A servo motor has to be centred on the end of a coupling housing. Design the plate between them; we need 600 a year.

Measured from the common axis, the motor has a 60 mm square face, a 50 mm spigot 3 mm long, four M5 screws on a 70 mm circle at the diagonals, and a 14 mm shaft 30 mm long.

The housing is 64 mm square with a 40 mm bore. It has M5 threads in line with the motor's screws, and four M3 threads on 34 x 52 mm that hold the plate when the motor is off. Nothing may stand proud of the motor's seat. The shaft must still reach at least 22 mm into the housing. A 32 mm coupling hub should be able to come out with the motor.

Torque peaks at 3.8 N m.

Two centring diameters have to share one axis: 50 mm for the motor and 40 mm for the housing. A separate plate also means that a motor with another spigot, on the same screws, changes only this piece.

I mill it from 6061 bar and anodise it. It is 6 mm thick, so 24 mm of shaft enters the housing. The motor's recess is 3.5 mm deep, so the motor seats on its flange face and not on the end of its 3 mm spigot. On the other side a 39.92 mm spigot, 2.5 mm long, enters the housing.

The 34 mm hole passes the 32 mm hub. Four 5.5 mm holes let the motor's screws go straight through into the housing, so motor and plate are clamped together. The M3 screws are countersunk, because the motor covers them.

CAD program (build123d, mm):

```python
"""Motor adapter."""

from build123d import *

EDGE, LEAD_IN = 0.5, 0.3  # chamfers: outer edges, mouths of fits
SPIGOT_PLAY = 0.08
CLEAR = {3: 3.4, 4: 4.5, 5: 5.5, 8: 9}
CSINK = 6.8  # for ISO 10642 M3
BODY = 64
BODY_R = 5
ADAPTER_T = 6
REGISTER_L = 2.5
HOUSING_BORE = 40
ADAPTER_HOLE = 34
ADAPTER_SCREWS = (34, 52)
MOTOR_CIRCLE = 70
PILOT_D = 50
PILOT_L = 3
PILOT_DEPTH = PILOT_L + 0.5


def grid(w, h):
    return [(-w / 2, -h / 2), (w / 2, -h / 2), (w / 2, h / 2), (-w / 2, h / 2)]


def on_circle(d, angles):
    return [tuple(Vector(d / 2, 0).rotate(Axis.Z, a))[:2] for a in angles]


MOTOR_HOLES = on_circle(MOTOR_CIRCLE, range(45, 360, 90))
UP = (Align.CENTER, Align.CENTER, Align.MIN)


def rear(z):
    return Plane.XY.offset(z)


def boss(d, z0, z1, mode=Mode.ADD):
    with Locations((0, 0, z0)):
        Cylinder(d / 2, z1 - z0, align=UP, mode=mode)


def bore(d, z0, z1):
    boss(d, z0, z1, Mode.SUBTRACT)


def rims(piece, *places):
    """The round edges about the axis at each (diameter, z)."""
    return [e for e in piece.edges().filter_by(GeomType.CIRCLE) for d, z in places
            if abs(2 * e.radius - d) < 0.005 and (e.arc_center - Vector(0, 0, z)).length < 0.005]


def slab(w, h, r, length):
    with BuildPart() as p:
        with BuildSketch():
            RectangleRounded(w, h, r)
        extrude(amount=length)
        chamfer(p.edges().filter_by(Plane.XY), EDGE)
    return p.part


with BuildPart() as p:
    add(slab(BODY, BODY, BODY_R, ADAPTER_T))
    boss(HOUSING_BORE - SPIGOT_PLAY, -REGISTER_L, 0)
    bore(ADAPTER_HOLE, -REGISTER_L, ADAPTER_T)
    bore(PILOT_D, ADAPTER_T - PILOT_DEPTH, ADAPTER_T)  # servo 60 input
    chamfer(rims(p, (HOUSING_BORE - SPIGOT_PLAY, -REGISTER_L), (PILOT_D, ADAPTER_T)), LEAD_IN)
    with Locations(rear(ADAPTER_T)):
        with Locations(MOTOR_HOLES):
            Hole(CLEAR[5] / 2)
        with Locations(grid(*ADAPTER_SCREWS)):
            CounterSinkHole(CLEAR[3] / 2, CSINK / 2, counter_sink_angle=90)

result = p.part
```
